One upright rod from the spring mechanism drives the shaft line that opens and closes all three poles. Your lever turns the rod's stroke into rotation. It sits where two shafts meet end to end, 2 mm apart, and must also join them without play.

Both shafts have splines 8 x 36 x 40 mm. With the breaker closed, one spline points horizontally to the front. The rod's pin, 20 mm in diameter, must then be 120 mm from the shaft's axis and 30° above that spline. It swings down 60° to open. The rod's eye is 20 mm wide and 46 mm across, and the rod hangs below it. The cabinet's roof is 181 mm under the axis.

The rod pulls with up to 12.5 kN, which gives 1,300 N m. One lever per breaker, 200 a year, under an outdoor hood.

Making the lever's hub the shaft coupling as well saves a separate joint, with its own play, in the line. Fork, arm and hub are one investment casting in 42CrMo4. Only the bore, splines, pin hole and clamp are cut, and the finish is phosphate.

- **Hub:** 76 mm across and 110 mm long, so each shaft engages over 54 mm. A 2 mm slit and four M8 screws close it on the splines. The slit lies 150° round from the arm, where a wrench can reach the screws.
- **Fork:** the 21 mm gap gives the eye 0.5 mm on each side. The two cheeks are 12 mm thick, so the pin bears with 12,500/(2 x 12 x 20) = 26 MPa.
- **Arm:** it deepens from 46 mm at the pin to 64 mm at the fork's root. There 10.8 kN x 62 mm bends the cheeks with about 41 MPa.
- **Pin hole:** reamed in a jig that locates on the splines, because this angle sets where the whole shaft line stands.

The part in FreeCAD (millimetres):

```python
"""Drive lever. Its hub couples the right link shaft to the right pole.
Drawn closed: z runs along the shafts' axis, y is up and -x points to the front."""

import FreeCAD as App
import Part
from FreeCAD import Vector
from math import acos, asin, cos, degrees, radians, sin


def polar(r, angle, centre=Vector(0, 0, 0)):
    return centre + Vector(r * cos(radians(angle)), r * sin(radians(angle)), 0)


CRANK_R, FORK_ROOT, SWING = 120, 58, 60
SHAFT_D = 40
LEVER_ANGLE = 180 - SWING / 2
COUPLING_L = 110
COUPLING_D = 76
CLAMP_OFF, CLAMP_SEAT, CLAMP_DEEP, CLAMP_SLIT, CLAMP_ZS = 26, 16, 34, 2, (-39, -13, 13, 39)
SPLINES = 8
SPLINE_BORE = 36
SPLINE_W = 7
EYE_PITCH = 21
PIN_D = 20
DRIVE_FORK = 45


def arm(hub_r, length, end_r, angle=0):
    """A lever's outline: two circles and their tangents."""
    end, lean = polar(length, angle), degrees(acos((hub_r - end_r) / length))
    hub = [polar(hub_r, angle + a) for a in (lean, 180, -lean)]
    tip = [polar(end_r, angle + a, end) for a in (-lean, 0, lean)]
    return Part.Face(Part.Wire([
        Part.Arc(*hub).toShape(),
        Part.LineSegment(hub[2], tip[0]).toShape(),
        Part.Arc(*tip).toShape(),
        Part.LineSegment(tip[2], hub[0]).toShape(),
    ]))


def spline_way():
    """The bore of a hub with straight-sided splines; the first groove points along x."""
    inner_r, outer_r = SPLINE_BORE / 2, SHAFT_D / 2
    inner = degrees(asin(SPLINE_W / 2 / inner_r))
    outer = degrees(asin(SPLINE_W / 2 / outer_r))
    pitch = 360 / SPLINES
    edges = []
    for i in range(SPLINES):
        a = i * pitch
        edges += [
            Part.LineSegment(polar(inner_r, a - inner), polar(outer_r, a - outer)).toShape(),
            Part.Arc(polar(outer_r, a - outer), polar(outer_r, a), polar(outer_r, a + outer)).toShape(),
            Part.LineSegment(polar(outer_r, a + outer), polar(inner_r, a + inner)).toShape(),
            Part.Arc(polar(inner_r, a + inner), polar(inner_r, a + pitch / 2),
                     polar(inner_r, a + pitch - inner)).toShape(),
        ]
    return Part.Face(Part.Wire(edges))


def feet(piece, d, z):
    """The edges along which bosses stand on the level faces of a piece that has no holes yet."""
    return [e for e in piece.Edges
            if isinstance(e.Curve, Part.Circle)
            and abs(e.Curve.Radius - d / 2) < 1e-4
            and abs(abs(e.CenterOfMass.z) - z) < 1e-4]


def clamping_hub(piece):
    """The splines carry the torque and time the poles; four screws across the slit take out their play."""
    bore = spline_way().translated(Vector(0, 0, -COUPLING_L / 2)).extrude(Vector(0, 0, COUPLING_L))
    piece = piece.cut(bore)
    piece = piece.cut(Part.makeBox(COUPLING_D, CLAMP_SLIT, COUPLING_L,
                                   Vector(0, -CLAMP_SLIT / 2, -COUPLING_L / 2)))
    for z in CLAMP_ZS:
        seat = Vector(CLAMP_OFF, -CLAMP_SEAT, z)
        piece = piece.cut(Part.makeCylinder(8 / 2, CLAMP_DEEP, seat, Vector(0, 1, 0)))
        piece = piece.cut(Part.makeCylinder(9 / 2, CLAMP_SEAT, seat, Vector(0, 1, 0)))
        piece = piece.cut(Part.makeCylinder(14 / 2, COUPLING_D / 2, seat, Vector(0, -1, 0)))
    return piece


def forked_lever(hub_d, hub_l, width, gap, pin, angle):
    """A lever as it is cast, but for its bore."""
    outline = arm(hub_d / 2 + 2, CRANK_R, pin / 2 + 13, angle)
    casting = outline.translated(Vector(0, 0, -width / 2)).extrude(Vector(0, 0, width))
    hub = Part.makeCylinder(hub_d / 2, hub_l, Vector(0, 0, -hub_l / 2))
    casting = casting.fuse(hub).removeSplitter()
    casting = casting.makeFillet(1.5, feet(casting, hub_d, width / 2))
    return casting.cut(fork_gap(gap, angle))


def fork_gap(gap, angle):
    room = Part.makeBox(400, 800, gap, Vector(FORK_ROOT, -400, -gap / 2))
    room = room.makeFillet(2, [e for e in room.Edges if abs(e.CenterOfMass.y) < 1e-4])
    return room.rotated(Vector(0, 0, 0), Vector(0, 0, 1), angle)


piece = forked_lever(COUPLING_D, COUPLING_L, DRIVE_FORK, EYE_PITCH, PIN_D, LEVER_ANGLE)
pin_hole = Part.makeCylinder(PIN_D / 2, 2 * COUPLING_L, polar(CRANK_R, LEVER_ANGLE) - Vector(0, 0, COUPLING_L))
piece = piece.cut(pin_hole)
piece = clamping_hub(piece)

result = piece.removeSplitter()
Part.show(result)
```
